A robot gripper moves each of its two jaws 50 mm with a toothed bar driven by a common steel pinion, module 1, 16 teeth, 20° pressure angle, whose teeth lie 15 to 22 mm above the actuator's face; at two a gripper we need 600 a year. Measured from the pinion's axis with the jaw shut, the jaw sits on top of the bar at 22 mm height from y = 4 to 31, with M3 screws at y = 12.5 and 21.5, a 3 mm dowel at y = 7 and a diamond pin for a 3 mm hole at y = 28, all 15 mm to the side, and the jaw opens toward +y. A fixed rib stands behind the bar 19.3 mm from the axis, end caps stand at y = ±85.5, and the normal push is 37.5 N, or 187 N at the motor's rated torque and 438 N at its peak if the driver's limit is ever lifted.

Fully open, the pinion meshes 50 mm behind its starting point, so the bar runs back to y = -58, with 27 tooth gaps along its edge. It is 6061, 12 mm wide and 7 thick to match the pinion's face. The blank is milled, then the teeth are cut. At 438 N a tooth sees about 438 / (7 × 1 × 0.48) = 130 MPa in bending, just over half of the 240 MPa at which 6061-T6 yields. The flanks are weaker: with 67 N on each mm of face, a joint stiffness of 57 700 MPa and a flank radius of 2.74 mm, the pinion presses on them with √(67 × 57 700 / (π × 2.74)) = 670 MPa, and 6061-T6 dents from about 430. At the normal 37.5 N it is 196 MPa, so greased aluminium serves and saves weight at the end of the arm, though steel would wear more slowly. Before the driver's limit is ever lifted, the bars must be remade in quenched and tempered steel, such as 42CrMo4. The pinion must be of such steel too, since steel on steel presses with √(67 × 115 000 / (π × 2.74)) = 950 MPa. The jaws also need larger guides first: 438 N at the fingertips, some 70 mm above the bar, tilts a carriage with 438 × 0.07 = 31 N m, and the MGN9C fitted bears 7.35.

The gaps are 0.1 mm wider than nominal, so the mesh does not bind. The back stands 0.3 mm off the fixed rib, which catches the bar when the teeth push it away. The two pins fix its place under the jaw, and the M3 threads go right through. Tumbling takes off the burrs before anodising.

The part in CadQuery (millimetres):

```python
"""Rack."""

import math
import cadquery as cq

M3 = 3
DOWEL_D = 3
MODULE = 1
TEETH = 16
BACKLASH = 0.1
PITCH_R = MODULE * TEETH / 2
RACK_Z, RACK_W, RACK_TAIL, RACK_GAPS = 15, 7, -58, range(-17, 10)
JAW_W = 38
JAW_OUT = 31
RACK_LINE = -15
RACK_SCREWS = (12.5, 21.5)
RACK_DOWELS = (7, 28)

slope, root, tip = math.tan(math.radians(20)), 1.25 * MODULE, MODULE
half = math.pi * MODULE / 4 + BACKLASH / 2
gap = (
    cq.Workplane("XY", origin=(0, 0, RACK_Z))
    .polyline([
        (-PITCH_R - root, -half + root * slope),
        (-PITCH_R + tip, -half - tip * slope),
        (-PITCH_R + tip, half + tip * slope),
        (-PITCH_R - root, half - root * slope),
    ])
    .close()
    .extrude(RACK_W)
    .val()
)
gaps = (
    cq.Workplane("XY")
    .pushPoints([(0, k * math.pi * MODULE) for k in RACK_GAPS])
    .eachpoint(lambda loc: gap.moved(loc))
)

rack = (
    cq.Workplane("XY", origin=(-JAW_W / 2, RACK_TAIL, RACK_Z))
    .box(MODULE - PITCH_R + JAW_W / 2, JAW_OUT - RACK_TAIL, RACK_W, centered=False)
    .edges("|Z and <X and >Y").fillet(1)
    .edges("|Z and <X and <Y").fillet(2)
    .cut(gaps)
)
rack = (
    rack.faces(">Z").workplane(origin=(0, 0, 0))
    .pushPoints([(RACK_LINE, y) for y in RACK_SCREWS])
    .hole(M3)
    .faces(">Z").workplane(origin=(0, 0, 0))
    .pushPoints([(RACK_LINE, y) for y in RACK_DOWELS])
    .hole(DOWEL_D)
)

result = rack
```
